- The driver pulls this, from the left side of the truck, to release a trailer coupling.
- Datum: centre of a 14 mm hole in a flat lever, at the lever's underside, with the handle in; x right, y forward, z up.
- The lever is 38 mm wide and 7.94 mm thick. A washer and a 3/16 in split pin go on below it.
- A cast guide, 18 mm thick, stands at x = −213. Its window is at least 14 mm wide about y = 0 and is open from z = −6.5 to 20. Its floor is a spring pin, driven in after the handle's tip has passed through; until then the window is open down to z = −28.
- Travel 117 mm to the left, while the lever turns 18°.
- Pull up to 400 N, by a gloved hand 80 mm wide.
- With the handle in, nothing may lie beyond x = −410.
- A 12 mm rod will be welded along its top, between x = −215 and −123.
- Outdoors, salted roads. 4,000 a year.

One length of 12 mm S355 rod makes tip, shaft and grip. It fits the 14 mm window with 1 mm a side, welds well and is plated after the weld.

The shaft runs level with the lever's underside, so it can't go straight into the hole. A crank lifts it 27 mm, over the lever's edge, and turns it down through the hole. Tip and lever can then turn on each other, and the split pin holds them together from below.

Outside, the rod bends into a loop in the horizontal plane. The side that the hand pulls has 86 mm of straight rod. The end comes back alongside the shaft. Pulled at the far corner, 118 mm off the shaft, the rod sees 400 × 118 / 170 = 278 MPa, under the steel's 355.

All bends have the same 18 mm centre-line radius, so one tool makes them, and the grip ends about 354 mm left of the hole.

The part in CadQuery (millimetres):

```python
"""Handle. The solid's x and y count from the lever's hole, but its z = 0 lies 79.8 mm above the lever's underside.
BOSS, TIP and the x in GRIP count from the trailer's kingpin, whose axis stands 115 mm to the right of the hole."""

from math import cos, radians, sin
import cadquery as cq

BOSS = (-174, -190)
LEVER_L = 375
LEVER_LEAN = 9
ROD_D, ROD_R, ROD_Z = 12, 18, -80
GRIP = [(-470, 0), (-433, 118), (-398, 118), (-353, 12.5), (-405, 12.5)]  # x, and y from the rod
CRANK_Z, CRANK_X, TIP_END, ROD_CHAMFER, COTTER_Z, COTTER_D = -53, 46, -93, 0.5, -85.2, 4.8
TIP = (BOSS[0] + LEVER_L * sin(radians(LEVER_LEAN)), BOSS[1] + LEVER_L * cos(radians(LEVER_LEAN)))
HANDLE = [(0, 0, TIP_END), (0, 0, CRANK_Z), (-CRANK_X, 0, CRANK_Z), (-CRANK_X - CRANK_Z + ROD_Z, 0, ROD_Z), *[(x - TIP[0], y, ROD_Z) for x, y in GRIP]]

middle = cq.Wire.makePolygon([cq.Vector(*p) for p in HANDLE]).fillet(ROD_R)

cotter = (
    cq.Workplane("XZ", origin=(0, 0, COTTER_Z))
    .circle(COTTER_D / 2)
    .extrude(10, both=True)
)

handle = (
    cq.Workplane("XY", origin=(0, 0, TIP_END))
    .circle(ROD_D / 2)
    .sweep(middle)
    .faces("%PLANE")
    .edges()
    .chamfer(ROD_CHAMFER)
    .cut(cotter)
)

result = handle
```
